This part closes the pump side of a gate valve's vacuum body. Measure from the port's axis, with x towards the closed end; the inner face lies 19.05 mm from the body's mid-plane.

Two edge bars carry it at y ±98.3 to ±111 mm, from x -330 to 117, and an end bar at x 104.3 to 117. A port flange enters at the origin with a 176 mm spigot. The drive's boss enters at x -205, y -32 with an 82 mm spigot, and a rib runs from it to the upper bar. At x -330 the body's end fits a flange socket of 47.1 x 214.1 mm, 6 mm deep, with 3.55 mm corners.

Outside is 1 bar, inside vacuum. With the gate shut, four wheels press on the inner face with 1.03 kN each, at x 51 and -53, y ±93. The body is baked at 150 °C. We need 300 a year.

Air pressure on the 196.6 mm span between the bars sets the thickness. In 4.76 mm sheet a long strip with clamped edges sees 0.5 x 0.1 x (196.6/4.76)² = 85 MPa, which annealed 304 bears. The wheels press only 5 mm from the bars, where the wall moves least.

The wall is a flat 304 blank, 447 x 215 mm, laser cut and furnace brazed to the bars. It ends 3.5 mm short of each edge bar's outer face, so the filler has an open corner to lie in; with the end bar it is flush. The holes are 176.4 and 82.4 mm: 0.2 mm a side, since a laser-cut edge is no fit.

The flange socket needs a closer gap. For 6.1 mm at the mouth the wall is therefore milled, together with the tacked bars, to a spigot of 47 x 214 mm. That takes 0.31 mm off the outer face, 0.5 mm off each edge, and leaves 0.05 mm a side for the filler.

CAD program (build123d, mm):

```python
"""Rear wall."""

from build123d import *

WALL = 4.76
GAP = 38.1
INNER = GAP / 2
BODY_END = 117
BODY_MOUTH = -330
WALL_H = 215
BODY_L = BODY_END - BODY_MOUTH
FIT_UP = 0.2
PORT_SPIGOT = 176
BONNET_L = 256
BONNET_W = 76
SOCKET = 6
SPIGOT, SPIGOT_L = (47, WALL_H - 1, 3.5), SOCKET + 0.1  # milled on the tacked body
SHAFT_X, SHAFT_Y = -205, -32
BOSS_SPIGOT = 82


def wall_outline(*holes, stock=0):
    with BuildSketch() as sketch:
        with Locations((BODY_END, 0)):
            Rectangle(BODY_L + stock, WALL_H, align=(Align.MAX, Align.CENTER))
        for at, d in (((0, 0), PORT_SPIGOT), *holes):
            with Locations(at):
                Circle(d / 2 + FIT_UP, mode=Mode.SUBTRACT)
    return sketch.sketch


def mouth_waste(place):
    """What is milled off round the spigot, for a piece that lies at place in the body."""
    with BuildPart() as part:
        with BuildSketch(Plane.YZ.offset(BODY_MOUTH).rotated((90, 0, 0))):
            Rectangle(BONNET_W, BONNET_L)
            RectangleRounded(*SPIGOT, mode=Mode.SUBTRACT)
        extrude(amount=SPIGOT_L)
    return part.part.moved(Pos(place).inverse())


REAR_WALL_AT = (0, 0, INNER)

with BuildPart() as part:
    extrude(wall_outline(((SHAFT_X, SHAFT_Y), BOSS_SPIGOT)), WALL)
    add(mouth_waste(REAR_WALL_AT), mode=Mode.SUBTRACT)

result = part.part
```
